- Guides a stack of paper cups down from a store into a cup dispenser.
- Datum: the flat plate that it stands on, and the cups' axis.
- Cups have a 90 mm rim and weigh 6 g. The openings above and below are both 96 mm wide.
- The deck above begins 125 mm up. The part must not press against it.
- A photocell looks in from one side, 85 mm up, to see whether the stack still stands there. Its bracket begins 53 mm from the axis.
- A motor body stands 50.5 mm from the axis.
- No load but a leaning stack. Dry, indoors, near food.
- 300 a year.

The bore has to match the 96 mm openings at both ends, so that no rim catches on a step. Cups then have 3 mm of play all round. The motor limits the outside to a 50.5 mm radius. Acrylic tube of 100 x 96 mm fits between the two, with 0.5 mm to the motor, and only has to be sawn. A rolled sheet would have a seam inside for rims to catch on.

I cut it 124 mm long, which leaves 1 mm below the deck. The foot is glued to the plate, since nothing pulls on it.

The photocell works by reflection, and the tube's own wall could send light back. So I drill a 10 mm hole through one wall, 85 mm up, and the beam reaches the cups freely. The opposite wall stays whole, so the photocell's range must end short of it. The tube has to be turned to face the photocell before the glue sets.

The model, in build123d:

```python
"""Cup chute."""

from build123d import *

EYE_HOLE = 10
STACK_EYE_Z = 960
DROP_Z = 828
DROP_BASE_T = 15
CHUTE_D = 96
DECK_Z = 1000
CAM_H = 26
CAM_PLATE_T = 6
STACK_D = 100
ON_BASE = (Align.CENTER, Align.CENTER, Align.MIN)
DROP_SHELL_H = DECK_Z - DROP_Z - DROP_BASE_T
CHUTE_EYE_UP = STACK_EYE_Z - DROP_Z - DROP_BASE_T - CAM_H - CAM_PLATE_T


def holes(d, spots):
    with BuildSketch() as pattern:
        with Locations(*spots):
            Circle(d / 2)
    return pattern.sketch


def sleeve(outer, inner, length):
    with BuildPart() as part:
        Cylinder(outer / 2, length, align=ON_BASE)
        if inner:
            Hole(inner / 2)
    return part.part


with BuildPart() as chute:
    add(sleeve(STACK_D, CHUTE_D, DROP_SHELL_H - CAM_H - CAM_PLATE_T - 1))
    extrude(Plane.YZ * holes(EYE_HOLE, [(0, CHUTE_EYE_UP)]), amount=STACK_D, mode=Mode.SUBTRACT)

result = chute.part
```
